Light from a slit has to reach a sample cell through one small lens, with no stray light round it. Design the lens's holder.

Distances run along the beam from the outer face of the cast wall that carries it:
- Wall: 3.2 mm thick, with a 16 mm reamed hole on the beam's axis
- Slit: 45.8 mm away, on the inner side
- Lens: silica, plano-convex, 12 mm across, 2.3 mm thick; flat face 26.5 mm out, curved face toward the slit
- Sample window: 32.5 mm out. A foam ring, 18 mm outside and 10 mm bore, 3 mm thick when free, must be squeezed to 2.2 mm against it.
- The beam leaving for the sample may be no wider than 6 mm.

The lens weighs 0.5 g. Indoor air, 10 to 40 °C. Quantity: 3,000 a year.

Everything here is round and on one axis, so the holder is turned from 6061 bar and anodised black against reflections.

A spigot of 15.94 mm enters the wall's 16 mm hole with room for adhesive. It is 3.8 mm long, with a 0.5 mm chamfer to start it. The 18 mm body behind it forms a shoulder that sets the tube's depth against the wall.

The body reaches 30.3 mm out. That leaves 2.2 mm to the window, which is the foam ring's squeezed thickness, and the end face matches the ring's diameter.

From the spigot end a 12.1 mm bore runs 30.3 mm deep. The lens slides down it and rests with its flat face on the step, 26.5 mm from the wall. The tube lies level, so its weight doesn't keep it there: three small drops of adhesive between the lens's rim and the bore, put in from the curved side, hold it. The last 3.8 mm has a 5 mm bore. It is both the lens's seat and the stop that limits the beam, so no separate aperture is needed.

CAD program (build123d, mm):

```python
"""Lens tube. z = 0 is the spigot's end face; the wall's outer face lies at z = -3.8, and the sample is toward -Z."""

from math import radians, tan
from build123d import *

TUBE_SPIGOT = (16, 3.8)
LENS_TUBE = (18, 5, 34.1, 12.1, 30.3)
CUT = Mode.SUBTRACT


def pins(points, d, z0, z1, draft=0):
    """Round bosses or holes, d across at z0; they narrow toward z1."""
    h, planes = abs(z1 - z0), [Plane((x, y, z0), (1, 0, 0), (0, 0, z1 - z0)) for x, y in points]
    return [Solid.make_cone(d / 2, d / 2 - h * tan(radians(draft)), h, p) if draft else Solid.make_cylinder(d / 2, h, p) for p in planes]


def pin(d, z0, z1, draft=0, at=(0, 0)):
    return pins([at], d, z0, z1, draft)[0]


sizes = LENS_TUBE
spigot = TUBE_SPIGOT

d, bore, length, seat, deep = sizes
with BuildPart() as part:
    add([pin(spigot[0] - 0.06, 0, -spigot[1]), pin(d, -spigot[1], -length)] if spigot else pin(d, 0, -length))
    chamfer(part.edges().group_by(Axis.Z)[-1], 0.5)
    add([pin(bore, 0, -length), pin(seat, 0, -deep)], mode=CUT)

result = part.part
```
